The foot of a closed sample tube, from 8 mm microtubes to 30 mm tubes, is pressed by hand into this part, which carries it round a 4.5 mm circle at up to 2,800 rpm. It sits on a platform whose head is 27.6 mm across; measured from the head's underside, the head narrows to 24.6 mm at 2.5 mm up, and its top is hollow, 1.6 mm below that datum at the centre and 1.9 mm above it at 8.4 mm radius. Below the head is a 25 mm neck with 0.9 mm free above a rubber collar that must be kept down, and a fixed ridge 52 mm across surrounds it all, 0.7 mm above the datum. Side load reaches 19 N and a hand may push with 100 N; it must come off without tools for washing in detergent or ethanol, and 10,000 are made yearly.

It must grip tubes, stretch over the head and stand ethanol, so I choose silicone of 50 Shore A, compression moulded.

A dimple about 16 mm across holds microtube tips and the cones of 15 ml tubes. Round it a dish, 25 mm across at the rim, steadies larger feet. The underside follows the platform's hollow, so only 1.3 mm of rubber lies under the dimple and a hard push goes straight into the platform.

A lip 1 mm high snaps under the head. Its bore is 24.7 mm on the 25 mm neck, so it stays lightly stretched, and it fills slightly more than the free 0.9 mm, which presses the collar below it down. A bevel at the lip's mouth helps it over the head, and a pull at the rim peels it off again.

The rim is 37.6 mm across. With the 2.25 mm throw it reaches 21 mm from the axis, inside the ridge's 26 mm.

The model, in FreeCAD:

```python
"""Cup. Pushed over the platform's cone from outside, last of all; it peels off for washing. Its lip keeps the rubber collar down.

z counts up from the bench, so the head's underside, from which the brief measures, lies at HEAD_Z = 37.9."""

import math

import FreeCAD as App
import Part
from FreeCAD import Vector

HEIGHT = 42
PAD_R = 18.8
DIMPLE_Z = 37.6
NECK_R = 12.5
LIP_Z = 36.9
HEAD_R = 13.8
HEAD_Z = 37.9
HEAD_TOP = 40.4
HEAD_GRIP = 0.15
SEAT = [(0, DIMPLE_Z - 1.3, 0), (1.8, DIMPLE_Z - 1.3, 2), (8.4, 39.8, 2)]  # where the cup lies on the platform


def turned(rows):
    """A round body from rows of (r, z) or (r, z, corner radius)."""
    points = [Vector(row[0], 0, row[1]) for row in rows]
    corners = []  # start, middle and end of each corner's arc
    for i, row in enumerate(rows):
        point, radius = points[i], (*row, 0)[2]
        if not radius:
            corners.append((point, point, point))
            continue
        before = (points[i - 1] - point).normalize()
        after = (points[(i + 1) % len(points)] - point).normalize()
        half = before.getAngle(after) / 2
        length = radius / math.tan(half)
        inward = (before + after).normalize()
        corners.append((point + before * length,
                        point + inward * (radius / math.sin(half) - radius),
                        point + after * length))

    edges = []
    for i, (start, middle, end) in enumerate(corners):
        edges.append(Part.LineSegment(corners[i - 1][2], start).toShape())
        if (*rows[i], 0)[2]:
            edges.append(Part.Arc(start, middle, end).toShape())
    profile = Part.Face(Part.Wire(edges))
    return profile.revolve(Vector(0, 0, 0), Vector(0, 0, 1), 360)


face = [(0, DIMPLE_Z, 0), (1.4, DIMPLE_Z, 4.5), (7.8, 41.1, 0), (12.5, HEIGHT, 0),  # dimple and dish, for tubes to 30 mm
        (15.8, 41.8, 16), (PAD_R, 40.9, 0.5), (PAD_R, 40, 0.5)]
neck, head = NECK_R - HEAD_GRIP, HEAD_R - HEAD_GRIP
back = [(head + 2.2, HEAD_Z + 0.5, 1), (head + 1.4, LIP_Z, 0.4), (neck + 0.6, LIP_Z), (neck, HEAD_Z - 0.3), (neck, HEAD_Z),
        (head, HEAD_Z), (head, HEAD_Z + 0.5), (neck - 0.2, HEAD_TOP, 0.5)]

result = turned(face + back + SEAT[::-1])
Part.show(result)
```
